- One of four corner seats on a welded pedestal that carries a palletizing robot. All dimensions are from the pedestal's vertical axis, in one quarter.
- Below: a 120 mm square tube leg centred at (450, 450), and two 120 mm rails that run from it along the pedestal's edges on the lines x = 450 and y = 450. Outer faces are at 510.
- Above: the robot's foot, with M24 bolts at (365, 285) and (285, 365) and, on two of the four seats, a 20 mm locating pin at (325, 325).
- Nuts under the plate are 36 mm across flats and must clear the rails.
- The four seats must end in one plane, 800 mm above the floor.
- Load: up to 27 kN of lift at the corner, shared by the two bolts.
- 3,200 a year.

Both bolts lie inside the frame, each 25 mm from the nearer rail's inner face, so the plate is a short bracket. With 13.5 kN a bolt the moment is 0.34 kN m. If only 60 mm of width carries it, 18.6 mm of thickness gives about 98 MPa, well inside S235.

That thickness is 19.05 mm plate less 0.45 mm of grinding. Welding pulls the frame about, so the four faces are ground together afterwards. The pin's hole is reamed at that stage too; all four plates get it, so that they stay one part.

The outline is laser cut. It covers the leg and reaches along both rails to 158 mm from the axis, which gives long welds, and its inner corner is cut off at 45°. The bolt holes are 26 mm, since the pin does the locating. A nut's corners reach 20.8 mm from the bolt's centre and so clear the rail by 4 mm.

The part in FreeCAD (millimetres):

```python
"""Top plate."""

import FreeCAD as App
import Part
from FreeCAD import Vector

GRINDING_STOCK = 0.45  # left on faces that are welded in while clamped to a jig
PLATE = 19.05
TOP_THICK = PLATE - GRINDING_STOCK
TOP_PLATE = ((510, 510), (158, 510), (158, 345), (345, 158), (510, 158))
FOOT_BOLTS = ((365, 285), (285, 365))
PIN_AT = (325, 325)
PIN_D = 20


def outline(points):
    corners = [Vector(x, y, 0) for x, y in points]
    return Part.Face(Part.makePolygon(corners + corners[:1]))


def through_hole(radius, spot):
    return Part.makeCylinder(radius, TOP_THICK + 2, Vector(*spot, -1))


plate = outline(TOP_PLATE).extrude(Vector(0, 0, TOP_THICK))
upright = [e for e in plate.Edges if e.BoundBox.ZLength > TOP_THICK / 2]
plate = plate.makeFillet(8, upright)

holes = [through_hole(13, spot) for spot in FOOT_BOLTS]
holes.append(through_hole(PIN_D / 2, PIN_AT))  # Locating pin

result = plate.cut(holes)
Part.show(result)
```
